A torch holder turns on this piece, which sets a welding torch's tilt along the seam and bolts to a clamp block behind it; 300 a year are needed, amid spatter. Taking the swivel axis at the holder's rear face as datum, the holder has a back of 52 × 38 mm, a 16 mm bore 13.5 mm deep and an M6 cone-point screw that comes in from the side 7.5 mm forward; the block's face lies 4 mm behind, where an M6 screw on the axis sticks out by 6.4 mm and a 4 mm dowel stands 5 mm to the right and 12 mm up, seen from the torch. On the left an earthed housing ends 14 mm from the axis and needs 4 mm of air, the torch hangs 30 N at 30 mm forward, and the holder must stay on when its screw is slackened.

The holder needs a broad face to rest on and a pivot to turn on. Both come from one turned part: a disc 54 mm in diameter and 4 mm thick, with a spigot of 15.95 mm that reaches 13 mm into the bore. Cut in one chucking, face and spigot are square to each other.

Four millimetres would be too little thread for the M6 screw. On the axis the thread runs on into the spigot, 9 mm deep, and takes all 6.4 mm of it.

A vee groove runs round the spigot, centred 6.6 mm forward. The cone-point screw stands 0.9 mm farther out, so that it bears on the outer flank and draws the holder back against the disc as it locks. Slackened slightly, it still sits in the groove and keeps the holder on.

The groove's depth makes sure of that draw. An M6 cone point ends in a flat of 1.5 mm at most, so it meets the flank only with its tip 6.05 mm from the axis or nearer. With a floor at 6 mm, a sharper point would land on the floor first and leave the holder loose against the disc. The groove therefore goes down to a floor 10 mm in diameter and 1.2 mm wide. Even a full point, which reaches in to 5.3 mm, clears it, and 2.5 mm of wall is left round the core hole.

One side is milled flat 10 mm from the axis, which gives the 4 mm of air. Free-cutting steel turns cheaply, and zinc protects it.

The part in FreeCAD (millimetres):

```python
"""Swivel disc. Origin on the swivel axis, in the face on which the holder rests; z points forward, y up.

Cut back at -x, on the side of the earthed housing; the holder turns on its spigot."""

import FreeCAD as App
import Part
from FreeCAD import Vector

Z = Vector(0, 0, 1)

PITCH = {3: 0.5, 4: 0.7, 5: 0.8, 6: 1, 8: 1.25, 10: 1.5}
DOWEL, LEAD_IN = 4, 0.5
SLIP = 0.03
DISC_D = 54
DISC_T = 4
DISC_FLAT = -10
DISC_DOWEL = (5, 12)
DISC_THREAD = (6, 9)
SPIGOT, SPIGOT_GROOVE, SPIGOT_GROOVE_Z = (16, 13), [(8, 3.6), (5, 0.6)], 6.6  # vee: radius and half width at rim and root, which even a full cone point clears


def drill(point, way, d, depth):
    return Part.makeCylinder(d / 2, depth, point, way)


def tap(point, way, d, depth):
    """A blind thread, with its core hole three pitches deeper."""
    thread = drill(point, way, d, depth)
    core = drill(point, way, d - PITCH[d], depth + 3 * PITCH[d])
    return thread.fuse(core)


def spin(points):
    """A half section (radius, z) revolved about z."""
    corners = [Vector(r, 0, z) for r, z in points]
    face = Part.Face(Part.makePolygon(corners + corners[:1]))
    return face.revolve(Vector(0, 0, 0), Z, 360)


def turned(steps, hole=0, edge=LEAD_IN):
    """Steps (diameter, from, to) along z, chamfered at both ends."""
    points = [(d / 2, z) for d, *ends in steps for z in ends]
    (r0, z0), (r1, z1) = points[0], points[-1]
    if edge:
        points = [(r0 - edge, z0), (r0, z0 + edge), *points[1:-1], (r1, z1 - edge), (r1 - edge, z1)]
    return spin([(hole / 2, z0), *points, (hole / 2, z1)])


vee = [(r, SPIGOT_GROOVE_Z + half) for r, half in SPIGOT_GROOVE] + [(r, SPIGOT_GROOVE_Z - half) for r, half in reversed(SPIGOT_GROOVE)]
disc = turned([(DISC_D, -DISC_T, 0), (SPIGOT[0] - 0.05, 0, SPIGOT[1])])
disc = disc.cut(spin(vee))
disc = disc.cut(Part.makeBox(DISC_D + DISC_FLAT, DISC_D, DISC_T, Vector(-DISC_D, -DISC_D / 2, -DISC_T)))
disc = disc.cut(tap(Vector(0, 0, -DISC_T), Z, *DISC_THREAD))
disc = disc.cut(drill(Vector(*DISC_DOWEL, 0), Vector(0, 0, -1), DOWEL + SLIP, DISC_T))

result = disc.removeSplitter()
Part.show(result)
```
